The rear axle of a field robot rocks on a lengthwise pin. This part holds the pin's rear end, and it is the rearmost piece of the frame. Heights are from the pin's axis, sideways positions from the centreline.
- Pin: 34.75 mm in diameter. It is pushed in from behind, after welding.
- A 50.8 mm square tube, centred 135 mm above the axis, is welded to the part's front face.
- A 4.8 mm locking flag lies on the rear face, with two M8 × 14 screws at ±16 mm, 42 mm up. They must not come out at the front.
- A safety scanner hangs below on two M4 screws at ±38 mm, its seat 55 to 70 mm under the axis.
- Somewhere above the tube, a shackle with a pin of up to 25 mm must fit for towing with 1,200 N.
- Worst load at the pin: 2,380 N up and 940 N aft together.
- The shop's deburring drum takes 300 mm.
- 20 a year.

All five jobs lie in one plane, so one flat plate does them: S355, 9.53 mm thick, laser cut and drilled.

The aft force matters most, because it bends the plate across its thickness. The lever from the pin to the tube's underside is 109 mm, which gives 940 × 109 = 103 N m. There the plate is 66 mm wide, with a modulus of 1,000 mm³, so the stress is about 103 MPa. The upward load lies in the plate's own plane and adds little.

Towards the foot the plate widens to 96 mm, to make room for the scanner's M4 threads in its lower edge, 64 mm under the axis. The M8 screws reach 9.2 mm into the plate and end inside it.

The 28 mm tow eye sits clear above the tube, with 16 mm of metal over it. At 282 mm high, the plate still fits the deburring drum. The pin's hole is 35 mm, a loose fit: its 0.25 mm of play lets the pin in after welding.

CAD program (CadQuery, mm):

```python
"""Rear hanger. Carries the pivot pin's rear end, the tow eye above and the scanner below.

z is the height above the ground, with the pin's axis at PIVOT_Z (722); x runs aft from the front face.
"""

import cadquery as cq

PLATE_T = 9.53
FRONT_TOP = 721
REAR_TOP = 656
HEAD_GAP = 12
HEAD_FACE = HEAD_GAP + PLATE_T
BEAM_H = 88.9
RAIL = 50.8
RAIL_Z = FRONT_TOP + HEAD_FACE + BEAM_H + RAIL / 2
DECK = RAIL_Z + RAIL / 2
AXLE_FLOOR = REAR_TOP + HEAD_FACE
PIVOT_Z = AXLE_FLOOR + BEAM_H / 2
PIVOT_D = 35
FLAG_SCREWS, HANGER_FOOT, TOW_EYE = [(-16, PIVOT_Z + 42), (16, PIVOT_Z + 42)], 658, (DECK + 28, 28)  # eye: height, diameter
SCANNER_SCREWS = [(0, -38), (0, 38)]

right = [(48, HANGER_FOOT), (33, DECK - RAIL), (33, TOW_EYE[0] + 30)]
part = (
    cq.Workplane("YZ")
    .polyline(right + [(-y, z) for y, z in right[::-1]])
    .close()
    .extrude(PLATE_T)
    .edges("|X")
    .fillet(6)
)
part = (
    part.faces(">X")
    .workplane(origin=(0, 0, 0))
    .pushPoints([(0, PIVOT_Z)])
    .hole(PIVOT_D)
    .pushPoints([(0, TOW_EYE[0])])
    .hole(TOW_EYE[1])
    .pushPoints(FLAG_SCREWS)
    .hole(8)
)
scanner_holes = (
    cq.Workplane("XY", origin=(0, 0, HANGER_FOOT))
    .pushPoints([(PLATE_T / 2, y) for _, y in SCANNER_SCREWS])
    .circle(4 / 2)
    .extrude(13)
)

result = part.cut(scanner_holes)
```
